A small access door, 150 mm wide and 3 mm thick, closes an opening in the 3.2 mm thick ABS cover of an indoor robot, flush with the skin to about 0.2 mm and with 0.6 mm of gap round it, and on each side a lug behind the cover has to carry it, which makes 400 a year. Measured from the door's edge, an M4 screw comes through the door 9 mm inward, the cover's inner face begins 0.6 mm outward and is free for at least 20 mm, and fuses behind need the space deeper than 15 mm. The door is opened at every service, and someone may press on it beside one screw with 30 N.

The lug bridges the gap: half of it is bonded to the cover, and the other half is a seat for the door. A plain block of 32 × 24 × 10 mm does both, reaching 16 mm to each side of the door's edge. I make it of ABS like the cover, so one solvent or adhesive suits both faces.

The bonded face is about 15 × 24 mm. Pressing with 30 N at the screw, 17 mm from the middle of the bond, gives 0.5 Nm. Over 24 × 15.4² / 6 = 949 mm³ this is 0.55 MPa, and with the push itself the glue is pulled with about 0.63 MPa, which a good ABS bond bears.

Screws that are turned at every service would wear a plastic thread. A 5 mm hole, 8 mm deep, takes a brass M4 insert and leaves 2 mm closed behind it. The upright corners are rounded to 3 mm. Printed flat on its back, the lug needs no support, and 400 small blocks don't justify a mould.

The model, in CadQuery:

```python
"""Door lug. One half is bonded behind the rear shell, the other carries the fuse door."""

import cadquery as cq

INSERT_HOLE = 5.0
INSERT_DEPTH = 8
DOOR_LUG = (32, 24, 10)
DOOR_EDGE = 9

lug = (
    cq.Workplane("XY", origin=(0, 0, -DOOR_LUG[2]))
    .box(*DOOR_LUG, centered=(True, True, False))
    .edges("|Z")
    .fillet(3)
    .faces(">Z")
    .workplane(origin=(0, 0, 0))
    .pushPoints([(-DOOR_EDGE, 0)])
    .hole(INSERT_HOLE, INSERT_DEPTH)
)

result = lug
```
